- Job: makes a belt idler larger at one corner of a printer's motion stage, so that the belt clears a smaller idler that passes nearby.
- The belt: 9 mm wide, toothed side inward, on a running face of 30 mm diameter. It turns through a right angle at up to 83 N, so the idler carries about 117 N.
- It turns on two flanged ball bearings, 22 mm outside and 7 mm wide, each with a flange 25 mm across and 1.5 mm thick. They sit face to face on an 8 mm axle, flanges outward, 14 mm in all.
- A second idler runs on the same axle with a 2 mm gap. This part may stand out beyond the bearings by 0.5 mm at most.
- The tube around it leaves 22 mm from the axle to each side wall.
- Run-out shows up as ripple in the print.
- Two a year.

Run-out matters most, so this is a turned part: the belt face and the bearing seat are cut in one chucking of 6061-T6 bar. The second flange recess follows from the other side and needs no such accuracy.

The face is 30 mm across and 10.5 mm wide, which gives the 9 mm belt 1.5 mm of play. Rims of 33 mm diameter keep it on, and still leave over 5 mm to the tube's walls.

The bore is 21.99 mm, a light press on the 22 mm bearings, so nothing else has to hold them. A 26 mm recess at each end takes the flange. The tyre is 14 mm wide, like the pair of bearings, and stands only 0.05 mm proud on one side.

The land between the recesses is 10.9 mm, 0.1 mm less than the 11 mm between the flanges. The bearings therefore meet each other before the second flange seats, and the axle's clamping force goes through their inner rings without loading the balls sideways.

The model, in FreeCAD:

```python
"""Idler tyre. A bearing is pressed in from each side, with its flange in the recess."""

import FreeCAD as App
import Part
from FreeCAD import Vector

IDLER_W = 7
FLANGE_T = 1.5
TYRE_D, TYRE_RIM_D, TYRE_RECESS_D, TYRE_W = 30, 33, 26, 2 * IDLER_W
TYRE_FACE, TYRE_BORE, TYRE_PLAY, TYRE_EDGE = 10.5, 21.99, 0.1, 0.3  # M7 seat; the bearings meet before the second flange seats
TYRE_LAND = TYRE_W - 2 * FLANGE_T - TYRE_PLAY

tyre = Part.makeCylinder(TYRE_RIM_D / 2, TYRE_W, Vector(0, 0, -TYRE_W / 2))
tyre = tyre.makeChamfer(TYRE_EDGE, [e for e in tyre.Edges if isinstance(e.Curve, Part.Circle)])

groove = Part.makeCylinder(TYRE_RIM_D, TYRE_FACE, Vector(0, 0, -TYRE_FACE / 2))
groove = groove.cut(Part.makeCylinder(TYRE_D / 2, TYRE_FACE, Vector(0, 0, -TYRE_FACE / 2)))
tyre = tyre.cut(groove)

tyre = tyre.cut(Part.makeCylinder(TYRE_BORE / 2, 2 * TYRE_W, Vector(0, 0, -TYRE_W)))
for z in (TYRE_LAND / 2, -TYRE_LAND / 2 - TYRE_W):
    tyre = tyre.cut(Part.makeCylinder(TYRE_RECESS_D / 2, TYRE_W, Vector(0, 0, z)))
tyre = tyre.removeSplitter()

bore_edges = [
    e for e in tyre.Edges
    if isinstance(e.Curve, Part.Circle) and abs(e.Curve.Radius - TYRE_BORE / 2) < 1e-4
]
tyre = tyre.makeChamfer(TYRE_EDGE, bore_edges)

result = tyre
Part.show(result)
```
